A CR123A cell in a hand-held viewer needs a fixed contact at its plus end, with a lead soldered to the back. The contact sits in an insulating plastic plug.

Take the floor of the plug's recess as 0. The recess is 7.5 mm in diameter and its rim stands 1.4 mm above the floor. A 2.6 mm hole goes 4.3 mm down from the floor and opens into a 5 mm bore in a metal sleeve, which is the minus pole and must not be touched.

The cell's plus nub is 5.6 mm in diameter and 1.2 mm high. Put in backwards, the cell lands on the rim with its flat 17 mm base, and then there must be no contact. A spring and shocks press the cell on with up to 11 N; the current is 60 mA.

The height of the contact face settles this part. It must be more than 0.2 mm above the floor, or the 1.2 mm nub would not reach it before the cell's shoulder met the rim. It must also stay below 1.4 mm, or a reversed cell would touch. A head 0.8 mm thick lies 0.6 mm below the rim and leaves 0.6 mm in hand the other way.

The head is 6 mm in diameter, so it covers the nub and rests on the recess floor, which takes the 11 N.

A 2.4 mm pin, 6.2 mm long, passes through the plug and stands out 1.9 mm for the solder joint. It keeps 1.3 mm from the sleeve all round. The pin is glued in its hole.

It is turned in one piece from brass C360, which solders well, and nickel plated so that the contact face stays clean.

The model, in CadQuery:

```python
"""Plus contact. z runs from the pin's solder end toward the cell, so the floor of the plug's recess lies at z = 6.2.

CELL_X and SOLDER_POST_X place the contact face and the pin's end along the viewer's length; only their difference counts here.
"""

import cadquery as cq

CELL_X = -1
BUTTON_D, BUTTON_T, BUTTON_PIN_D, SOLDER_POST_X = 6, 0.8, 2.4, -8
start = SOLDER_POST_X
edge = 0.15

pin_length = CELL_X - BUTTON_T - start

pin = (
    cq.Workplane("XY")
    .circle(BUTTON_PIN_D / 2)
    .extrude(pin_length)
    .faces("<Z")
    .edges()
    .chamfer(edge)
)
button = (
    cq.Workplane("XY", origin=(0, 0, pin_length))
    .circle(BUTTON_D / 2)
    .extrude(BUTTON_T)
    .edges("%CIRCLE")
    .chamfer(edge)
)

result = pin.union(button)
```
